This plate closes the top of a drone's centre frame and shares the arms' bending with a plate 58 mm below. From the centre, nose to -y, four arm blocks stand on the 45° diagonals. Each has two 7.96 mm spigots, 3 mm long, at radius 256, ±19 across, and M4 threads at radii 237 and 275, ±19. The lower plate already places them; each spigot pushes with 1.15 kN. Other M4 threads: (±200, ±102), (±44, 182), (±130, ±50), (±166, ±50), (±130, ±92), (±170, ±118). M5: (±66, -152), (±50, 168), (±75, ±30). Radio, M3: (-104 ±9, ±25). Grommets for 20 mm holes: (0, -78), (0, -112), (0, 110). M5 clip screws drop through at radius 110, 13.5 anticlockwise. Hands must reach a 130 × 90 board below the centre; a 166 × 128 hatch, screwed into the M5 threads at (±75, ±30), covers the opening. Side plates, 160 wide with corners rounded to 4 mm, start at x = ±178.5. Outdoors; 200 yearly.

The spigots decide the sheet. On 2 mm, 1.15 kN over 7.96 × 2 mm is 72 MPa of bearing, which 7075-T6 carries easily. The plate is flat, so I laser-cut it and ream only the eight spigot holes.

Those are 8.1 mm. The blocks are already placed from below, and 0.14 mm of play lets this plate drop over all eight at once. Screw holes are medium clearance: 4.5 for M4, 5.5 for M5 and 3.4 for M3. The clip screws get 11 mm holes, because their heads must pass.

A 134 × 114 mm window with 5 mm corners opens over the board. It is 2 mm longer at each end and 12 mm wider at each side, so fingers and a driver reach the edges. The outline steps in to x = ±178 beside the side plates, which leaves 0.5 mm, and its corners are rounded to 4 mm.

The model, in build123d:

```python
"""Upper plate."""

import functools
import math
from build123d import *

SIDES = (-1, 1)
CLEAR = {3: 3.4, 4: 4.5, 5: 5.5, 6: 6.6}  # clearance holes, ISO 273 medium


def four(x, y):
    return [(i * x, k * y) for i in SIDES for k in SIDES]


PLATE, SHEET, GAP, LOWER_Z = 3, 2, 56, 494  # laminate, aluminium, the room between the plates, the lower side plates' underside
DECK_Z = LOWER_Z + PLATE
MID_Z = DECK_Z + GAP / 2
WAIST_X, WAIST_Y = 178, 80.5  # the outline steps in here for the side plates, with 0.5 to spare
PLATE_EDGE = [(58, -168), (182, -219), (222, -179), (202, -WAIST_Y), (WAIST_X, -WAIST_Y), (WAIST_X, WAIST_Y), (202, WAIST_Y), (222, 179), (182, 219), (58, 188)]
PLATE_CORNER = 4
WALL_POSTS_AT = ((66, -152), (50, 168))
WALL_POSTS = [(s * x, y) for x, y in WALL_POSTS_AT for s in SIDES]
HATCH_WINDOW = (134, 114, 5)
HATCH_POSTS = four(75, 30)
KEY_HOLE = 11  # the screw of each lead clip goes in through one
CANOPY_POST_SET = 10  # its axis lies this far inside the skirt
GROMMET_HOLE = 20
UPPER_GROMMETS = [(0, -78), (0, -112), (0, 110)]
ARM_ANGLES = (-135, -45, 45, 135)
ARM_Z = MID_Z
FOLD_R = 307
BLOCK_SCREWS = [(x, s * 19) for x in (-70, -32) for s in SIDES]
BLOCK_SPIGOTS = [(-51, s * 19) for s in SIDES]  # they stand in reamed holes of both plates and carry the arm's moment
UPPER_SEAT = 8.1
LEAD_CLIP_X = -197
LEAD_CLIP_TAB = (13.5, 19.5, 1.6)
CANOPY_T, CANOPY_DRAFT = 1.8, 3  # 3 mm sheet thins to this wall
CANOPY_POINTS = {"apex": (79, -98, 635), "nose": (63, -174, 564), "front in": (185, -229, 561), "front out": (227, -187, 566), "waist": (188, 0, None),
                 "rear out": (227, 187, 569), "rear in": (187, 227, 573), "shoulder": (95, 202, None), "tail": (60, 191, 573), "lip": (53, 68, None),
                 "well": (42, 92, 573), "pad rear": (46, 10, None), "pad front": (62, -86, None), "pad floor": (44, -76, "pad rear")}
CANOPY_RIM = ["nose", "front in", "front out", "waist", "rear out", "rear in", "shoulder", "tail"]
CANOPY_SCREW_Z, CANOPY_SCREW_Y, CANOPY_SCREW_X = 524, 100, 44
RIB_Y = 50
RIB_SCREWS_X = (130, 166, 208, 231)
LEG_TOP_X = 150
LEG_END_Y = 85
LEG_SOCKET = (50, 40, 9)
LEG_SOCKET_Y, LEG_SOCKET_SCREWS = LEG_END_Y + LEG_SOCKET[1] / 2, four(20, 13)
RADIO_AT = (-104, 0)
RADIO_SCREWS = four(9, 25)


def arm_place(k, r=0.0, z=ARM_Z):
    return Rot(0, 0, ARM_ANGLES[k]) * Pos(r, 0, z)


def plan(place):
    return (place.position.X, place.position.Y)


def flip(p):
    return Vector(-p.X, p.Y, p.Z)


def canopy_facets(given):
    """The corners, the roof's facets as lists of corners, the rim, and the normals of the skirt's facets."""
    def on(a, b, c, p):
        n = (b - a).cross(c - a)
        return Vector(p[0], p[1], a.Z - (n.X * (p[0] - a.X) + n.Y * (p[1] - a.Y)) / n.Z)

    at = {name: Vector(p) for name, p in given.items() if isinstance(p[2], (int, float))}
    at["waist"] = on(at["apex"], at["front out"], at["rear out"], given["waist"])
    for name in ("shoulder", "lip", "pad rear", "pad front"):
        at[name] = on(at["apex"], flip(at["apex"]), at["rear in"], given[name])
    at["pad floor"] = Vector(*given["pad floor"][:2], at["pad rear"].Z)
    paired = [("apex", "nose", "front in"), ("apex", "front in", "front out"), ("apex", "front out", "waist", "rear out"), ("apex", "rear out", "rear in"),
              ("lip", "shoulder", "tail"), ("lip", "tail", "well"), ("pad rear", "pad floor", "pad front")]
    across = [("apex", "rear in", "shoulder", "lip"), ("apex", "nose"), ("lip", "well"), ("well", "tail"), ("pad rear", "pad floor"), ("pad floor", "pad front")]
    roof = [[at[n] for n in f] + [flip(at[n]) for n in f[::-1]] for f in across] + [[at[n] for n in f] for f in paired] + [[flip(at[n]) for n in f] for f in paired]
    rim = [at[n] for n in CANOPY_RIM] + [flip(at[n]) for n in CANOPY_RIM[::-1]]
    outward = [Vector(b.Y - a.Y, a.X - b.X).normalized() for a, b in zip(rim, rim[1:] + rim[:1])]
    normals = [(Vector(0, 0, -1) + o * math.tan(math.radians(CANOPY_DRAFT))).cross(b - a).normalized() for o, a, b in zip(outward, rim, rim[1:] + rim[:1])]
    return at, roof, rim, normals


@functools.cache
def canopy_inner_points():
    """Each corner moved in by one wall from all the facets that meet there."""
    at, roof, rim, normals = canopy_facets(CANOPY_POINTS)
    moved = {}
    for name, p in at.items():
        meet = [(f[1] - f[0]).cross(f[2] - f[0]).normalized() for i, f in enumerate(roof) if p in f or (i == 0 and name in ("pad rear", "pad front"))]
        meet = [n if n.Z > 0 else -n for n in meet] + ([normals[rim.index(p) - 1], normals[rim.index(p)]] * 20 if p in rim else [])
        shift = Vector()
        for _ in range(300):
            shift += sum((n * (-CANOPY_T - n.dot(shift)) for n in meet), Vector()) / len(meet)
        q = p + shift
        moved[name] = (q.X, q.Y, q.Z if isinstance(CANOPY_POINTS[name][2], int) else None)
    return moved


def canopy_screw_planes(inner):
    """On the skirt, outside or inside: four screws at the sides and two at the tail, normals outward."""
    planes = []
    _, _, rim, normals = canopy_facets(canopy_inner_points())
    for i, y, x in ((2, -CANOPY_SCREW_Y, None), (3, CANOPY_SCREW_Y, None), (7, None, CANOPY_SCREW_X)):
        a, n = rim[i], normals[i]
        rest = n.dot(a) - n.Z * CANOPY_SCREW_Z
        p = Vector((rest - n.Y * y) / n.X, y, CANOPY_SCREW_Z) if x is None else Vector(x, (rest - n.X * x) / n.Y, CANOPY_SCREW_Z)
        if not inner:
            p += n * CANOPY_T
        planes += [Plane(origin=p, z_dir=n), Plane(origin=flip(p), z_dir=flip(n))]
    return planes


@functools.cache
def canopy_post_places():
    places = []
    for p in canopy_screw_planes(True):
        heading = math.degrees(math.atan2(p.z_dir.Y, p.z_dir.X))
        places.append(Pos(p.origin.X, p.origin.Y, DECK_Z) * Rot(0, 0, heading) * Pos(-CANOPY_POST_SET, 0, 0))
    return places


LEG_RIB_SCREWS = [(x + u, y + v) for x, y in four(LEG_TOP_X, LEG_SOCKET_Y) for u, v in LEG_SOCKET_SCREWS if x * y * u * v > 0]
SPIGOT_HOLES = [plan(arm_place(k, FOLD_R) * Pos(*p)) for k in range(4) for p in BLOCK_SPIGOTS]


def frame_screws():
    """Where M4 screws pass through both frame plates."""
    blocks = [plan(arm_place(k, FOLD_R) * Pos(x, y)) for k in range(4) for x, y in BLOCK_SCREWS]
    return blocks + [p for x in RIB_SCREWS_X[:2] for p in four(x, RIB_Y)] + [plan(p) for p in canopy_post_places()]


LEAD_CLIPS = [arm_place(k, FOLD_R + LEAD_CLIP_X, DECK_Z) for k in range(4)]
LEAD_CLIP_HOLES = [plan(p * Pos(0, LEAD_CLIP_TAB[0])) for p in LEAD_CLIPS]
RADIO_HOLES = [(RADIO_AT[0] + x, RADIO_AT[1] + y) for x, y in RADIO_SCREWS]
reamed = True
holes = [(CLEAR[4], frame_screws() + LEG_RIB_SCREWS), (CLEAR[5], WALL_POSTS + HATCH_POSTS), (CLEAR[3], RADIO_HOLES), (GROMMET_HOLE, UPPER_GROMMETS),
                        (KEY_HOLE, LEAD_CLIP_HOLES)] + [(UPPER_SEAT, SPIGOT_HOLES)] * reamed
window = HATCH_WINDOW

with BuildPart() as plate:
    with BuildSketch() as flat:
        Polygon(*PLATE_EDGE, *[(-x, y) for x, y in PLATE_EDGE[::-1]], align=None)
        fillet(flat.vertices(), PLATE_CORNER)
        if window:
            RectangleRounded(*window, mode=Mode.SUBTRACT)
        for d, spots in holes:
            with Locations(*spots):
                Circle(d / 2, mode=Mode.SUBTRACT)
    extrude(amount=SHEET)

result = plate.part
```
